A glass code disc has to ride on the rear end of a motor shaft at up to 5000 rpm, and this part carries it. Zero is the rear face of the bearing's inner ring, z rearwards.

The shaft's stub is 6.995 in diameter, ends at z 9.0 and has an M3 thread; a washer 9 across and a screw clamp your part against the inner ring. That ring is about 18 across, and a rubber seal begins outside it. The disc is 1 thick with an 11.02 bore, and its front face belongs at z 8.5. It is shifted into centre by hundredths, then bonded.

Traces of grease creep out of the bearing and must not reach the glass. Around you there is a chamber of 24.6 bore up to z 1.5, then a fixed collar, 15.4 at its tightest, up to z 7.5. Quantity: 50,000 a year.

Bore and disc seat must run true to each other, so the hub is turned in one chucking and the bore reamed to 7. Stainless 303 cuts freely and won't shed rust beside the optics.

The foot is 17 across and 0.3 high. It presses on the inner ring only and holds the rest clear of the rubber seal. Next comes a slinger, 23 across and 0.8 thick, which throws grease outwards into the chamber. The body behind it is 15, leaving 0.2 to the collar, so little gets past.

At z 8.5 the body steps down to a 10.9 spigot. The step gives the glass a flat ledge 2 wide for the bond. In its 11.02 bore the disc can shift 0.06 either way. An 11 spigot would let it shift only 0.01, and a bore reamed to H7 may come out at 7.015, which alone lets the hub sit 0.01 off the stub's axis. Nothing would then be left for the run-out of the stub or of the disc's tracks; the 10.9 spigot leaves 0.05 for them.

The hub is 9.5 long, 0.5 more than the stub, so the washer clamps the hub and not the shaft.

The model, in build123d:

```python
"""Encoder hub. Its slinger throws the bearing's grease off into the chamber, ahead of the collar.

z = 0 is the inner ring's rear face; the names in _Z count from the motor's flange face.
"""

from build123d import *

REAR_BEARING = (12, 32, 10)
REAR_BEARING_Z = 49.5
STUB_D = 7
HUB_Z, HUB_D, HUB_FOOT_D, HUB_FOOT_L, SLINGER_D, SLINGER_T = REAR_BEARING_Z + REAR_BEARING[2], 15, 17, 0.3, 23, 0.8
DISC_Z = 68
DISC_T = 1
DISC_SEAT_D = 10.9  # the disc's 11.02 bore can shift 0.06 either way
HUB_L = DISC_Z + DISC_T - HUB_Z


def rounds(d, z0, z1, spots=((0, 0),), bore=0, taper=0, mode=Mode.ADD):
    """Discs or rings between two heights."""
    with BuildSketch(Plane.XY.offset(z0)) as circles:
        with Locations(*spots):
            Circle(d / 2)
            if bore:
                Circle(bore / 2, mode=Mode.SUBTRACT)
    extrude(circles.sketch, z1 - z0, taper=taper, mode=mode)


def holes(d, z0, z1, spots=((0, 0),), taper=0):
    rounds(d, z0, z1, spots, taper=taper, mode=Mode.SUBTRACT)


with BuildPart() as hub:
    rounds(HUB_FOOT_D, 0, HUB_FOOT_L)
    rounds(SLINGER_D, HUB_FOOT_L, HUB_FOOT_L + SLINGER_T)
    rounds(HUB_D, 0, HUB_L - DISC_T)
    rounds(DISC_SEAT_D, 0, HUB_L)
    holes(STUB_D, 0, HUB_L)

result = hub.part
```
